In a cable tray, a chain's upper run slides across its own anchored end link and on to two hollow steel bars. This part fills the gap before each bar, so that the links don't catch.

Heights are from the tray's floor.
- Anchored link: its top is at 60 and falls to 54 over the last 40.
- Bar: 20 wide against the tray's wall, top at 60, with an open end that must be closed. It begins 85 from the link.
- Tray wall: 2 mm stainless sheet, reachable from outside; the bend at its foot has a 2 mm inside radius.
- The chain is glass-filled polyamide, bears on side plates 14 wide, weighs 7 kg a metre with its cables, and passes both ways at up to 1.1 m/s.
- One for each wall, preferably the same piece. 80 a year.

Links arrive at 54 and must leave at 60, so the top rises 6 over the first 40 and then runs level for 40. That is the same slope as on the anchored link, about 8.5 degrees, and a link's edge rides up it instead of butting against the bar.

Acetal slides well against the polyamide links without grease and is easily milled. The block is 80 long, which fills the gap up to the bar and leaves some 5 mm to the link. It is 20 thick, like the bar, whose open end it covers.

Its height is 58, not 60: it stands 2 above the floor to clear the tray's bend, and its top is then level with the bar. Two M6 threads go right through, at 20 and 60 along, for screws from outside the wall. Because they are through holes and the profile is the same all across, one piece fits both walls. It is milled on its side from plate.

The model, in build123d:

```python
"""Glide ramp. Screwed to the tray's wall; it closes the end of a glide bar and lifts the links onto it.

Drawn on its side: x runs from the anchored link to the bar, y is up, and y = 0 lies 2 above the tray's floor.
"""

from build123d import *

SHEET_R = 2
CHAIN_H = 60
GLIDE_W = 20  # bars that carry the upper run beyond the fixed end
RAMP_L = 80
RAMP_H = CHAIN_H - SHEET_R
RAMP_RUN = 40
RAMP_RISE = 6
RAMP_HOLES = [(y, RAMP_H / 2) for y in (20, 60)]


def outline(points, radius=0):
    with BuildSketch() as shape:
        with BuildLine():
            Polyline(*points, close=True)
        make_face()
        if radius:
            fillet(shape.vertices(), radius)
    return shape.sketch


def discs(places, d):
    with BuildSketch() as shape:
        with Locations(*places):
            Circle(d / 2)
    return shape.sketch


with BuildPart() as ramp:
    with BuildSketch():
        add(outline([(0, 0), (RAMP_L, 0), (RAMP_L, RAMP_H), (RAMP_RUN, RAMP_H), (0, RAMP_H - RAMP_RISE)]))
        add(discs(RAMP_HOLES, 6), mode=Mode.SUBTRACT)
    extrude(amount=GLIDE_W)

result = ramp.part
```
